Needed: the hidden support that joins a robot figure's hollow head to its neck.

The neck is two 16 mm pillars with M8 threads in their tops, 32 to each side of the middle. Their top faces are the datum. The helmet comes in a front and a back half. At the ears its inner faces are flat, centred 14 ahead of the pillars and 33 above their tops. They are 191 to each side at the seam between the halves, which runs through the ears' middle, and draw in by 1.2 degrees before and behind it. Through each ear go four M4 screws, 24 apart fore and aft and 36 apart in height, which must draw both halves tight from outside; nobody can hold a nut in there. A 5 mm lamp shines out through the middle of each ear.

The head weighs 2.3 kg, and a guest may push it backward with 100 N, level with the pillars' tops. Stay within 55 ahead of the pillars, as the face's liner begins at 58. We make 150 a year.

The load goes from two ears to two pillars, so the shortest link is a bar with its ends turned up. I cut it by laser from 3 mm aluminium 5052-H32 and bend it twice.

The bar is 52 wide, centred 14 ahead so that it lies under the ears, and reaches 40 ahead of the pillars. Two 9 holes take the pillars' screws. The tabs rise to 59. Their outer faces are 190.45 from the middle, which leaves 0.55 at the seam. The helmet's draft uses that up at the tabs' edges, as 26 x tan 1.2° = 0.54, so nothing is left for scatter. A narrower helmet jams on them: the tabs can lean inward at the top, but the bar holds their feet, and the helmet is just as narrow there. So the tabs must move in by 0.5 on each side, to 189.95, with 1.05 in place of 0.55 in EAR_TAB. That leaves 0.5 at their edges for scatter, and 0.8 at the ear screws, which close it by drawing the helmet's thin wall in.

Each tab has four 5.4 holes for pressed-in M4 nuts, so the screws work from outside alone, and a 5.1 hole that holds the lamp.

The head's weight bends the bar with 11.3 N x 158 mm = 1.8 N m, about 28 MPa across a pillar's hole. The 100 N push acts along the bar's 52 width and adds under 10 MPa.

The model, in OpenSCAD:

```openscad
/* Head frame. A bar from ear to ear on the neck's pillars; the ears' screws draw both halves of the helmet onto its tabs, which also hold the ear lamps.
It is drawn in its place in the robot: z is the height above the floor, so the pillars' tops lie at z = 1338, midway between them x and y are 0, and ahead is -y. */

$fn = 96;

COVER_WALL = 3;
HEAD_Y = -14;
EAR_X = 194;
EAR_Z = 1371;
EAR_SCREWS = [24, 36];
PLATE_T = 3;
NECK_BOLT_X = 32;
HEAD_FRAME_Z = 1338;
HEAD_BAR = 52;
EAR_TAB = COVER_WALL + 0.55;  // from the ear's seat to the frame
CLEAR_8 = 9;
CLINCH_4 = 5.4;  // shank
SIDES = [1, -1];

function grid(across, along) = [for (y = SIDES, x = SIDES) [x * across / 2, y * along / 2]];

NECK_SPOTS = [for (side = SIDES) [side * NECK_BOLT_X, 0]];

tab = EAR_X - EAR_TAB;  // outer face
top = EAR_Z + HEAD_BAR / 2;

// Round holes along z, as far before the origin as behind it.
module holes(spots, d, depth) {
    for (p = spots)
        translate(p) cylinder(d = d, h = 2 * depth, center = true);
}

// The section of the folded sheet, with an inside radius of one thickness.
module strip(t) {
    module core() {
        translate([-tab + 2 * t, HEAD_FRAME_Z + 2 * t])
            square([2 * (tab - 2 * t), top - HEAD_FRAME_Z]);
    }

    intersection() {
        difference() {
            offset(r = 2 * t) core();
            offset(r = t) core();
        }
        translate([-tab - 1, HEAD_FRAME_Z - 1])
            square([2 * tab + 2, top - HEAD_FRAME_Z + 1]);
    }
}

difference() {
    translate([0, HEAD_Y, 0])
        rotate([90, 0, 0])
            linear_extrude(height = HEAD_BAR, center = true)
                strip(PLATE_T);

    translate([0, 0, HEAD_FRAME_Z])
        holes(NECK_SPOTS, CLEAR_8, 4);

    for (side = SIDES)
        translate([side * EAR_X, HEAD_Y, EAR_Z])
            rotate([90, 0, 90]) {
                holes(grid(EAR_SCREWS[0], EAR_SCREWS[1]), CLINCH_4, 8);
                holes([[0, 0]], 5.1, 8);
            }
}
```
